The protective window of a laser head is checked daily, so it sits in a drawer that pulls out sideways. Gas at up to 25 bar presses on it from below.

Datum: beam axis and top of the gas chamber (bore 24).
- Slot: 38.1 wide, roof at 18.05, inner end 19.05 past the axis with 6.55 corner radii. It opens in the head's side, 33 from the axis.
- A rib, 1.3 wide and 2.85 high, runs along the upper edge on the left as one looks into the slot, from 2 inside the flared mouth.
- An O-ring 28 x 2 in the chamber's top stands 0.5 proud. It stays there and must not be cut.
- M3 threads in the head's side, 7 below and 27 above datum.
- Window 30 x 5, on an O-ring 25 x 1.5, under a threaded ring M32 x 1, 4 high.
- Pull knob with M4 stud, 8 long.

It must not go in upside down. 200 a year.

The gas pushes the window up with 2.5 MPa x π/4 x 28.2² = 1560 N. That force goes through the threaded ring into the drawer, and from there into the slot's roof. So the drawer is 18 mm thick, 0.05 less than the slot, and is milled from 6061 bar, tumbled and anodised.

The window's seat lies 5 mm above the underside. Its O-ring, 1.5 mm thick, lies in a recess 1.1 deep.

The leading edge has a ramp underneath, 2.5 long and 0.9 high. It presses down the chamber's O-ring, which stands 0.5 proud. The bore's lower edge is chamfered 1 mm, because it crosses the same ring.

A rebate of 1.5 x 3 mm along one upper edge passes the slot's rib; turned over, the drawer jams at the mouth. The retaining ring sits below the rebate, where the wall is still 3 mm.

The 38 x 44 x 6 mm front plate covers both M3 threads and takes the knob.

CAD program (CadQuery, mm):

```python
"""Window drawer. It slides in along +x; z = 0 lies 86 below the top of the gas chamber."""

import cadquery as cq

PITCH = {2.5: 0.45, 3: 0.5, 4: 0.7, 5: 0.8, 6: 1, 8: 1.25, 10: 1.5, 12: 1.75, 16: 2, 30: 3.5}
CLEARANCE = {2.5: 2.9, 3: 3.4, 4: 4.5, 5: 5.5, 6: 6.6, 8: 9, 10: 11, 16: 18}


def pair(half, centre=0):
    return (centre - half, centre + half)


LENS_D = 30
RING_D = 32
WINDOW_Z = 91
OPTIC_T = 5
DRAWER_Z = (86, 104)
DRAWER_W = 38
DRAWER_R = 6.5
LOWER_HEAD = (pair(33), pair(31))  # section of the window housing and the gas block
DRAWER_HOLES = [(-33, 0, 79), (-33, 0, 113)]
DRAWER_KNOB = (-39, 0, sum(DRAWER_Z) / 2)
WINDOW_SEAL = (25, 1.5)
SQUEEZED = 0.75
RAMP_L = 2.5
RAMP_H = 0.9
DRAWER_KEY = (1.5, 3)


def block(x, y, z):
    return cq.Workplane("XY", origin=(x[0], y[0], z[0])).box(
        x[1] - x[0], y[1] - y[0], z[1] - z[0], centered=False
    )


def drawer_outline(z, rebate=0):
    half = DRAWER_W / 2
    return block((face, half), (-half, half - rebate), z).edges("|Z and >X").fillet(DRAWER_R)


def tapped(place, thread, depth):
    """A blind thread along x, drilled three pitches deeper."""
    pitch = PITCH[thread]
    mouth = cq.Workplane("YZ", origin=place)
    drilled = mouth.circle(round(thread - pitch, 1) / 2).extrude(depth + 3 * pitch)
    return drilled.union(cq.Workplane("YZ", origin=place).circle(thread / 2).extrude(depth))


(low, top), face = DRAWER_Z, LOWER_HEAD[0][0]

drawer = (
    drawer_outline((low, top - DRAWER_KEY[1]))
    .union(drawer_outline(DRAWER_Z, DRAWER_KEY[0]))
    .union(block((face, face + 3.5), pair(DRAWER_W / 2), DRAWER_Z))
)

# the rebate runs out in the slot's flared mouth
flare = (
    cq.Workplane("XY", origin=(face + 3.5, DRAWER_W / 2 - DRAWER_KEY[0] + 3.5, top))
    .circle(7 / 2)
    .extrude(-DRAWER_KEY[1])
)
drawer = drawer.cut(flare).union(
    block((face - 6, face), pair(DRAWER_W / 2), (low - 12, top + 14))
)

# The bore with its lead-in, the recess for the O-ring,
# and the seat for an optic under a ring M32 x 1
seal_bore, cord = WINDOW_SEAL
seal_r = (seal_bore + 2 * cord + 0.2) / 2
seal_z = WINDOW_Z - SQUEEZED * cord
lens_r = (LENS_D + 0.1) / 2
bore = (
    cq.Workplane("XZ")
    .polyline([
        (0, low),
        (24 / 2 + 1, low),
        (24 / 2, low + 1),
        (24 / 2, seal_z),
        (seal_r, seal_z),
        (seal_r, WINDOW_Z),
        (lens_r, WINDOW_Z),
        (lens_r, WINDOW_Z + 2),
        ((RING_D - 1) / 2, WINDOW_Z + 2),
        ((RING_D - 1) / 2, WINDOW_Z + OPTIC_T - 1),
        (RING_D / 2, WINDOW_Z + OPTIC_T - 1),
        (RING_D / 2, top),
        (0, top),
    ])
    .close()
    .revolve(360, (0, 0, 0), (0, 1, 0))
)

ramp = (
    cq.Workplane("XZ")
    .polyline([
        (DRAWER_W / 2 - RAMP_L, low),
        (DRAWER_W / 2, low),
        (DRAWER_W / 2, low + RAMP_H),
    ])
    .close()
    .extrude(DRAWER_W, both=True)
)

screw_holes = (
    cq.Workplane("YZ", origin=(face, 0, 0))
    .pushPoints([(y, z) for _, y, z in DRAWER_HOLES])
    .circle(CLEARANCE[3] / 2)
    .extrude(-6)
)

drawer = drawer.cut(bore).cut(ramp).cut(tapped(DRAWER_KNOB, 4, 9)).cut(screw_holes)

result = drawer
```
